- Holds two inductive pick-ups and an antenna just over power cables in a floor, in a strong 20 kHz field.
- Datum: spindle axis; x across, y ahead.
- Below: pick-ups 280 × 280, 19 kg each, centred at y ±190, M8 threads 100 from their centres in x and y, 20 mm lead stubs at their centres; antenna 270 × 90 on the axis, M6 screws from below at x ±85, 16 mm lead stub at x 115.
- Above: hub foot 98 across, four M6 threads on an 80 circle; post with an M8 thread at y 110; cable ring, M5 stud at x -120.
- A 33 mm washer on the spindle's end dips 5 below the plate's top, and its screw head 13.
- Bumps to 3 g. Damp. 40 a year.

Any metal plate here would heat from eddy currents, so I use phenolic laminate. At 3 g a pick-up weighs 560 N and hangs 162 mm out from the hub's nearer screws: 91 N m. Across the middle the holes leave 203 of the 280 mm, so the section there is 203 × 15 and sees 12 MPa. That is far below what laminate takes.

The outline, 280 × 660, just covers both pick-ups. Pick-ups and antenna lie flat against the underside and cover the hub's and post's screws, so those four M6 holes and the M8 hole are countersunk from below. A 38 mm hole in the middle lets the spindle's washer dip in. Three 22 mm holes pass the lead stubs.

Antenna and cable ring thread straight into the 15 mm thickness. The plate is routed from sheet with its underside up, so the countersinks and outline come from one set-up.

The model, in OpenSCAD:

```openscad
// Carrier plate.

$fn = 96;
eps = 0.01;

CARRIER_RING_X = -120;
PICKUP_SIZE = 280;
PICKUP_Y = 190;
PICKUP_SCREWS = 200;
CARRIER_T = 15;
ANTENNA_SCREWS = 170;
HUB_PCD = 80;
RECESS_D = 38;
POST_R = 110;
SIDES = [1, -1];
CLEAR = [[3, 3.4], [4, 4.5], [5, 5.5], [6, 6.6], [8, 9], [10, 11], [12, 13.5]];

// Two or four points about x, y.
function grid(dx, dy, x = 0, y = 0) = [
    for (i = dx != 0 ? SIDES : [0])
        for (j = dy != 0 ? SIDES : [0])
            [x + i * dx / 2, y + j * dy / 2]
];

function circle_of_four(d) = grid(d / sqrt(2), d / sqrt(2));

// Through holes along z.
module holes(d, points = [[0, 0]]) {
    for (p = points)
        translate([p[0], p[1], -eps])
            cylinder(h = CARRIER_T + 2 * eps, d = d);
}

// Rounded rectangle, extruded along z.
module slab(w, h, corner, z0, z1) {
    translate([0, 0, z0])
        linear_extrude(z1 - z0)
            offset(r = corner)
                square([w - 2 * corner, h - 2 * corner], center = true);
}

// Through holes for screws of size d, with 90 degree countersinks in the underside.
module sunk_holes(d, points) {
    sink_r = 1.12 * d;
    holes(lookup(d, CLEAR), points);
    for (p = points)
        translate([p[0], p[1], -eps])
            cylinder(h = sink_r + eps, r1 = sink_r + eps, r2 = 0);
}

PICKUP_HOLES = [for (s = SIDES) each grid(PICKUP_SCREWS, PICKUP_SCREWS, y = s * PICKUP_Y)];
ANTENNA_LEAD_X = 115;
LEAD_HOLE = 22;
CARRIER_SUNK = [[6, circle_of_four(HUB_PCD)], [8, [[0, POST_R]]]];
LEAD_HOLES = concat(grid(0, 2 * PICKUP_Y), [[ANTENNA_LEAD_X, 0]]);

difference() {
    slab(PICKUP_SIZE, 2 * PICKUP_Y + PICKUP_SIZE, 15, 0, CARRIER_T);
    holes(lookup(8, CLEAR), PICKUP_HOLES);
    holes(6, grid(ANTENNA_SCREWS, 0));
    holes(LEAD_HOLE, LEAD_HOLES);
    holes(RECESS_D);
    holes(5, [[CARRIER_RING_X, 0]]);
    for (sunk = CARRIER_SUNK)
        sunk_holes(sunk[0], sunk[1]);
}
```
